Pupils should be able to take the motor off its stand by undoing a single screw, so it needs a seat of its own.

The datum is a 2.2 mm hole in the stand's flat top. That top is 1 mm thick and runs from 2.6 mm ahead of the hole to 12.4 mm behind. An M2 × 6 screw with a 4 mm head and a 1.6 mm nut belong to the hole, and the driver comes from above.

The motor lies lengthwise on the centre line and points aft. The face of its plastic cap lies 2.4 mm behind the hole, with a 5 mm boss standing 0.7 mm forward of it, and its steel can starts 3.9 mm behind; the can is 16 mm long. The flat underneath is 6.6 mm wide. The turning propeller begins 16.9 mm behind the hole.

In the worst case the 50 g car hangs sideways from the motor, 0.5 N acting 22 mm below the seat. Indoor use; 1,000 a year.

The motor has no holes to screw through, but it has a flat. So I glue the can with epoxy to a small plate and let the single screw hold the plate, ahead of the motor where a driver reaches it.

The plate is die-cut from 1 mm PVC strip, 10 mm wide and 16.2 mm long, with 4 mm corners, and drilled. With the stand's top and the nut, the stack is 3.6 mm, within the 6 mm screw.

The hole lies 3.2 mm from the front edge, so the 4 mm head has 1.2 mm of plate beyond it. The tail reaches 13 mm behind the hole. That puts 9.1 mm of it under the can and stays 3.9 mm short of the propeller.

The hanging car loads the joint with 0.5 N × 22 mm. Over 9.1 × 6.6 mm, with a modulus of 66 mm³, that is 0.17 MPa, which leaves epoxy a wide margin.

CAD program (CadQuery, mm):

```python
"""Motor seat."""

import cadquery as cq

STRIP = 1
SCREW_HOLE = 2.2
SEAT_W = 10
SEAT_NOSE = 3.2  # ahead of its screw
SEAT_R = 4
SEAT_TAIL = 13  # behind its screw

seat = (
    cq.Workplane("XY", origin=(0, -SEAT_NOSE, 0))
    .box(SEAT_W, SEAT_NOSE + SEAT_TAIL, STRIP, centered=(True, False, False))
    .edges("|Z")
    .fillet(SEAT_R)
    .faces(">Z")
    .workplane(origin=(0, 0, STRIP))
    .hole(SCREW_HOLE)
)

result = seat
```
